Under each rear side arm of a spraying drone, a motor spins a disc that flings pesticide into droplets. This part, 4,000 a year, holds the motor and leads up to 4 L/min into the disc without wetting the shaft. From the motor's mounting face, z up: the motor is 28 mm across and 40 mm long, with M3 threads 9.5 mm either side of a 5 mm shaft. The disc, 68 mm across, lies at z −33; its well is 15 mm in radius and 2 mm deep, and its hub, 10 mm across, rises to z −21. A valve with an M10 × 1 spout joins from +x at z −12, seating 24.5 mm out, and the spout's tip reaches in to 12.2 mm. A housing slips over the top from z 16 up, 44 mm inside, with M3 screws at z 24 on ±y.

Wet below, dry above: a 3 mm bulkhead divides the part, with the motor on top. Under it hang two tubes, one inside the other. The outer, 13 mm in inside radius, takes the valve's spout and leads the liquid down into the disc's well. The inner one surrounds the shaft and ends 1 mm above the disc's hub, so liquid has no direct way to it. Between them are 425 mm², where 4 L/min falls at only 0.16 m/s. The motor's two screws pass the bulkhead there too, in the wet, and through bare 3.4 mm holes liquid would creep past them to the motor's face and the shaft. So each screw goes in with a ring of polysulphide sealant under its head, which resists fuels and many solvents and must cure before it is first wetted. Whoever changes a motor cleans the seats and beds the screws afresh.

Glass-filled nylon is stiff enough to keep motor and disc in line, and injection moulding makes both tubes with the body. The inner walls draft away from the bulkhead, where the mould's cores meet. The tubes' roots have 0.6 mm fillets or more.

The foot flares to a 62 mm shroud over the disc. A pad on one side gives the valve's thread its depth; that port and the two insert holes lie across the draw and are drilled in a jig.

The part in CadQuery (millimetres):

```python
"""Atomizer barrel. z points up, but the motor's mounting face, the brief's zero, lies at z -244 here."""

import math
import cadquery as cq

DRAFT = 1  # degrees, on mouldings
CORNER_R, ROOT_FILLET = 1.5, 0.6  # inside a moulding: between its walls, and at the roots of ribs and tubes
CLEAR = {3: 3.4, 4: 4.5, 5: 5.5}  # clearance holes
SHELL_D, SHELL_Z = 50, (-166, -228)
BARREL_D, BARREL_Z, BULKHEAD_Z, SHROUD_D, SHELL_SCREW_Z = 43, (-212, -272), -244, 62, -220
SPINNER_SCREWS = 9.5
DISC_Z = -277
PORT_Z = -256
FEED_R, GUARD_R, FEED_WALL = 13, 4, 1.8  # insides of the tube that leads the liquid down into the disc's well, and of the one that keeps it off the shaft
DISC_HUB_Z = DISC_Z + 12


def tan(degrees):
    return math.tan(math.radians(degrees))


def turned(profile):
    """A body of revolution about z from (radius, height) points."""
    return cq.Workplane("XZ").polyline(profile).close().revolve(360, (0, 0, 0), (0, 1, 0))


def circle_at(part, r, z):
    """The round edge at height z whose radius is nearest to r."""
    level = part.edges("%CIRCLE").filter(lambda edge: abs(edge.Center().z - z) < 0.01)
    return min(level.vals(), key=lambda edge: abs(edge.radius() - r))


PORT_X = BARREL_D / 2 + 3


def barrel_r(z):
    return BARREL_D / 2 + (BARREL_Z[0] - z) * tan(DRAFT)


top, low = BARREL_Z
barrel = turned([(barrel_r(top), top), (barrel_r(low + 9), low + 9), (SHROUD_D / 2, low + 2), (SHROUD_D / 2, low), (0, low), (0, top)])
barrel = barrel.newObject([circle_at(barrel, barrel_r(low + 9), low + 9)]).fillet(2 * CORNER_R)

# a pad for the valve's port
pad_w, pad_h = PORT_X + 0.25 - 15, PORT_Z + 9 - (low + 4)
narrowing = 2 * pad_h * tan(DRAFT)
pad_foot = cq.Sketch().rect(pad_w, 16).vertices().fillet(2)
pad_top = cq.Sketch().rect(pad_w - narrowing, 16 - narrowing).vertices().fillet(2)
pad = (
    cq.Workplane("XY", origin=(15 + pad_w / 2, 0, low + 4))
    .placeSketch(pad_foot, pad_top.moved(cq.Location((0, 0, pad_h))))
    .loft(ruled=True)
)
barrel = barrel.union(pad)

barrel = barrel.cut(turned([(0, top), (barrel_r(top) - 2.8, top), (barrel_r(top) - 3.2, BULKHEAD_Z), (0, BULKHEAD_Z)]))
barrel = barrel.cut(turned([(0, BULKHEAD_Z - 3), (19.2, BULKHEAD_Z - 3), (19.6, low + 7.5), (SHROUD_D / 2 - 2.2, low), (0, low)]))
for r, end in ((FEED_R, DISC_Z - 0.5), (GUARD_R, DISC_HUB_Z + 1)):
    lean = (BULKHEAD_Z - 3 - end) * tan(0.6)
    barrel = barrel.union(turned([(r, BULKHEAD_Z - 3), (r + FEED_WALL, BULKHEAD_Z - 3), (r + FEED_WALL - lean, end), (r + lean, end)]))
corners = [circle_at(barrel, 19, z) for z in (BULKHEAD_Z, BULKHEAD_Z - 3)] + [circle_at(barrel, FEED_R + FEED_WALL, BULKHEAD_Z - 3)]
barrel = barrel.newObject(corners).fillet(CORNER_R)
roots = [circle_at(barrel, r, BULKHEAD_Z - 3) for r in (FEED_R, GUARD_R + FEED_WALL)]
barrel = barrel.newObject(roots).fillet(ROOT_FILLET)

# pads for the inserts
barrel = barrel.union(
    cq.Workplane("XY", origin=(0, 0, BULKHEAD_Z - 0.5))
    .pushPoints([(0, 18.5), (0, -18.5)])
    .rect(8, 3.6)
    .extrude(top - 1 - (BULKHEAD_Z - 0.5), taper=0.6)
)

bulkhead = cq.Workplane("XY", origin=(0, 0, BULKHEAD_Z - 3))
barrel = barrel.cut(bulkhead.circle(GUARD_R).extrude(3))
barrel = barrel.cut(
    bulkhead.pushPoints([(0, SPINNER_SCREWS), (0, -SPINNER_SCREWS)]).circle(CLEAR[3] / 2).extrude(3)
)  # they open into the wet, so the screws' heads are bedded in sealant

# holes for the inserts, square to the shell's drafted wall
for side in (1, -1):
    at = (0, side * (SHELL_D / 2 - (SHELL_SCREW_Z - SHELL_Z[1]) * tan(DRAFT)), SHELL_SCREW_Z)
    screw = cq.Plane(origin=at, xDir=(1, 0, 0), normal=(0, side, tan(DRAFT)))
    barrel = barrel.cut(cq.Workplane(screw).workplane(offset=-3.4 + 0.5).circle(4 / 2).extrude(-5.5))

# the valve's port; its thread is drawn at the major diameter
port = cq.Workplane("YZ", origin=(PORT_X + 0.5, 0, PORT_Z))
barrel = barrel.cut(port.circle(10 / 2).extrude(-10.5)).cut(port.circle(9 / 2).extrude(-13.5))

result = barrel
```
